This hood covers a diesel's bay on a tracked machine; x runs forward, z up from the ground. It spans x 144 to 675, meets a hood 852 mm wide behind, and narrows to 781 mm at its front end. It rests on two rails whose tops are at z 1337, with M6 threads at x 200 and 500, y ±367; tabs on the deck take M6 at the same x, z 632. Through the right side one must draw the 160 mm cover and the element of an air cleaner at x 380, z 1050, and through the left reach a coolant bottle at x 450, up to z 825. A 45 mm exhaust rises at x 600, y 130, and the hood must drop over its rain cap, which spans y 102 to 178; a beacon (300, 300) and an antenna (420, 290) need M20 necks. Hot air must leave by the sides. Hirers lean on it and branches scrape it. 120 a year.

At 120 a year no press die pays, so the hood is a U of 3 mm S235, laser-cut and folded. The thickness is for knocks, not for load: the roof lies on the rails.

The sides run straight to x 557 and then crease inward by 16 degrees to the narrow end. A crease can't run across the roof's bend, so the shoulders are relieved there.

Each side has a 300 × 450 mm door opening, x 232 to 532 and z 690 to 1140. It passes the air cleaner's cover and element on the right and shows the bottle on the left, and one outline serves both sides. Slots 39 × 12 mm let the hot air out, 20 in a column behind the door and 15 above it on each side.

The exhaust's hole is 100 mm and centred on y 144, so the hood drops over the rain cap, and the hot pipe stands clear of the paint, by 13.5 mm at the nearest. The skirt hangs to z 565, below the deck's edge.

CAD program (CadQuery, mm):

```python
"""Engine hood."""

from math import atan2, cos, sin, tan
import cadquery as cq

SIDES = (-1, 1)  # right, left
CLEAR = {3: 3.2, 5: 5.5, 6: 6.6, 8: 9, 10: 11, 12: 13.5, 14: 16, 16: 17.5, 20: 22}  # clearance holes
deck_z = 610
tab_hole_z = 22
skin_t, roof_z, roof_r, hood_skirt_z = 3, 1340, 12, 565
rear, crease, half, front, narrow = 144, 557, 425, 675, 390.5
vent_height, vent_pitch, vent_top, vent_rows = 12, 30, 1265, 20
vent_x, vent_width = 177, 39
door_vents_x, door_vent_rows = [237 + 59 * k for k in range(5)], 3
roof_screws_x = (200, 500)
side_screws_x = (200, 500)
door_x = (232, 532)
door_z = (690, 1140)
post_y = 367
beacon_at, antenna_at, tail_pipe_at = (300, 300), (420, 290), (600, 130)

side_screw_z = deck_z + tab_hole_z
door_mid = (sum(door_x) / 2, sum(door_z) / 2)
door_size = (door_x[1] - door_x[0], door_z[1] - door_z[0])


def arch(length, half_width, top, r):
    """A block from the skirt up, with its two long top edges rounded."""
    return (
        cq.Workplane("XY", origin=(rear, 0, hood_skirt_z))
        .box(length, 2 * half_width, top - hood_skirt_z, centered=(False, True, False))
        .edges("|X and >Z")
        .fillet(r)
    )


def make_engine_hood():
    """A U of sheet whose sides crease inward to the next hood."""
    shoulder = roof_z - roof_r - skin_t
    slant = atan2(half - narrow, front - crease)
    length = crease - rear - 8
    body = arch(length, half, roof_z, roof_r + skin_t).cut(
        arch(length, half - skin_t, roof_z - skin_t, roof_r)
    )

    # creased side, up to the shoulder
    inner_crease = (crease - skin_t * tan(slant / 2), -half + skin_t)
    inner_front = (front - skin_t * sin(slant), -narrow + skin_t * cos(slant))
    side_height = shoulder - 3 - hood_skirt_z
    mid_z = hood_skirt_z + side_height / 2
    side = (
        cq.Workplane("XY", origin=(0, 0, hood_skirt_z))
        .polyline([
            (crease - 12, -half),
            (crease, -half),
            (front, -narrow),
            inner_front,
            inner_crease,
            (crease - 12, -half + skin_t),
        ])
        .close()
        .extrude(side_height)
        .edges(cq.selectors.NearestToPointSelector((crease, -half, mid_z)))
        .fillet(2 * skin_t)
        .edges(cq.selectors.NearestToPointSelector((*inner_crease, mid_z)))
        .fillet(skin_t)
    )

    # slanted side beside the roof bend
    start = (crease + 14 * cos(slant), -half + 14 * sin(slant))
    upper = (
        cq.Workplane("XY", origin=(0, 0, shoulder - 3))
        .polyline([
            start,
            (front, -narrow),
            inner_front,
            (start[0] - skin_t * sin(slant), start[1] + skin_t * cos(slant)),
        ])
        .close()
        .extrude(roof_r + 2)
    )
    side = side.union(upper)

    flat = half - roof_r - skin_t - 3
    roof = (
        cq.Workplane("XY", origin=(0, 0, roof_z))
        .polyline([
            (crease - 12, -flat),
            (crease + 4, -flat),
            (front, -min(flat, narrow)),
            (front, min(flat, narrow)),
            (crease + 4, flat),
            (crease - 12, flat),
        ])
        .close()
        .extrude(-skin_t)
    )
    body = body.union(side).union(side.mirror("XZ")).union(roof)

    # vents, screw holes and door openings through both sides
    vent_places = [(vent_x, vent_top - k * vent_pitch) for k in range(vent_rows)]
    vent_places += [(x, vent_top - k * vent_pitch) for x in door_vents_x for k in range(door_vent_rows)]
    vents = (
        cq.Workplane("XZ")
        .pushPoints(vent_places)
        .slot2D(vent_width, vent_height)
        .extrude(half, both=True)
    )
    side_screws = (
        cq.Workplane("XZ")
        .pushPoints([(x, side_screw_z) for x in side_screws_x])
        .circle(CLEAR[6] / 2)
        .extrude(half, both=True)
    )
    doors = (
        cq.Workplane("XZ")
        .center(*door_mid)
        .rect(*door_size)
        .extrude(half, both=True)
        .edges("|Y")
        .fillet(8)
    )
    body = body.cut(vents).cut(side_screws).cut(doors)

    # roof holes
    for places, d in (
        ([(x, s * post_y) for x in roof_screws_x for s in SIDES], CLEAR[6]),
        ([(tail_pipe_at[0], tail_pipe_at[1] + 14)], 100),
        ([beacon_at, antenna_at], 20.5),
    ):
        body = body.cut(
            cq.Workplane("XY", origin=(0, 0, roof_z))
            .pushPoints(places)
            .circle(d / 2)
            .extrude(-skin_t)
        )
    return body


result = make_engine_hood()
```
